Three motor controllers inside a sealed cabinet give off 200 W together, and their bases may reach 75 °C in 40 °C air. This part cools them through the cabinet's 3 mm back wall. From its middle, six M4 screws on the horizontal centreline stand at -278, -122, -103, 53, 112 and 268 mm; each first passes 6 mm of controller foot and wall. A cover closes the outer side, and a 92 mm fan on it, centred at -260 mm with M4 screws 82.5 mm square, blows 12 L/s lengthwise. Six more cover screws sit at -50, 120 and 295 mm, 41.25 mm above and below. There is 34 mm of depth. Build rate: 200 a year.

The need is a flat base with long channels for forced air, which a stock finned extrusion in 6063 already has. It is sawn to 620 mm, drilled and tapped, with no die to pay for.

The section is 96 mm high and 30 mm deep, with ten 2.5 mm fins. Its nine channels have 1,700 mm² of area, so 12 L/s runs at 7 m/s over about 0.31 m² of surface. The air warms by 15 K. At roughly 40 W/m²K the surface adds 16 K, so the outlet end stands about 31 K above the incoming air. The controllers' bases stand higher, by the drop through the wall and the joint on each side of it. Their three 140 x 85 mm bases pass 5,600 W/m²: dry joints, at some 3,000 W/m²K each, would add about 4 K and use up the 35 K allowed. Both joints therefore get thermal paste, on metal free of paint. At 0.1 mm and 1 W/mK it adds about 1 K with the wall, which makes 32 K against 35 K. This is to be tested.

The 6 mm base offers one and a half diameters of M4 thread. Every screw row falls in a channel, so no hole cuts a fin.

CAD program (CadQuery, mm):

```python
"""Heat sink."""

import cadquery as cq

SIDES = (-1, 1)  # left, right
CONTROLLER_X, SINK, SINK_BASE, FINS, FIN_T = (-200, -25, 190), (620, 96, 30), 6, 10, 2.5
SINK_FAN_BOLTS = 82.5
SINK_FAN_X = -260
SINK_SCREW_X = (-50, 120, 295)
CONTROLLER_WIDTH = 140
EAR = 8  # from a unit's end to its screw

CONTROLLER_EARS = [(x + s * (CONTROLLER_WIDTH / 2 + EAR), 0) for x in CONTROLLER_X for s in SIDES]


def sink_section():
    """A comb: its base lies on y = 0, and its fins point to -y."""
    _, high, deep = SINK
    roots = [k * (high - FIN_T) / (FINS - 1) - high / 2 for k in range(FINS)]
    comb = [p for z in roots for p in ((-SINK_BASE, z), (-deep, z), (-deep, z + FIN_T), (-SINK_BASE, z + FIN_T))]
    return [(0, -high / 2), *comb[1:-1], (0, high / 2)]


SINK_FAN_SCREWS = [(SINK_FAN_X + i * SINK_FAN_BOLTS / 2, j * SINK_FAN_BOLTS / 2) for i in SIDES for j in SIDES]  # all of these lie in the two outer channels
SINK_COVER_SCREWS = [(x, s * SINK_FAN_BOLTS / 2) for x in SINK_SCREW_X for s in SIDES]

sink = cq.Workplane("YZ").polyline(sink_section()).close().extrude(SINK[0] / 2, both=True)
screw_holes = (
    cq.Workplane("XZ")
    .pushPoints(CONTROLLER_EARS + SINK_FAN_SCREWS + SINK_COVER_SCREWS)
    .circle(4 / 2)
    .extrude(SINK_BASE)
)

result = sink.cut(screw_holes)
```
